Each of a floor robot's two drive wheels hangs on an arm that swings through 23 degrees about this pin, 600,000 of which are needed a year. The arm's nylon sleeve is 45 mm long with a 4.1 mm bore, and sits between two plastic walls, each 2 mm thick, whose inner faces are 46 mm apart and whose holes are 4.05 mm. The pin is pushed in by hand from the outer side, where a tab of the belly cover later stands 1.8 mm from the wall's face, and it carries up to 32 N when the wheel pushes at its limit, in dust and splashes.

The tab that arrives later can keep the pin in, so the pin needs no press fit, clip or thread. It only needs a head that can't pass the wall.

The shank is 3.96 mm, which slides through the 4.05 mm holes by hand and leaves 0.14 mm of play in the sleeve. Its 50 mm length is the two walls and the space between them, so it reaches through both holes and ends flush with the inner wall's far face.

Strength is ample: even if the inner wall took all 32 N, where the tip's 0.5 mm chamfer and 0.3 mm of end play leave 1.2 mm of full shank, the pressure on 4 × 1.2 mm of plastic would be about 7 MPa. The head is 7 mm wide and 1.5 mm thick, which leaves 0.3 mm to the tab. A chamfered tip finds the sleeve and the second hole. Steel wire, cold headed, gives the shape in one pass. Nickel plating keeps the splashes from rusting it fast in the sleeve; the 3.96 mm is measured over the plating.

CAD program (CadQuery, mm):

```python
"""Pivot pin."""

import cadquery as cq

PIVOT_D = 3.96
PIVOT_L = 50


def headed_pin(z0, z1, d):
    r, head = d / 2, d / 2 + 1.5
    return [(0, z0 - 1.5), (head - 0.4, z0 - 1.5), (head, z0 - 1.1), (head, z0), (r, z0), (r, z1 - 0.5), (r - 0.4, z1), (0, z1)]


PIVOT_PROFILE = headed_pin(0, PIVOT_L, PIVOT_D)

result = cq.Workplane("XZ").polyline(PIVOT_PROFILE).close().revolve(360, (0, 0), (0, 1))
```
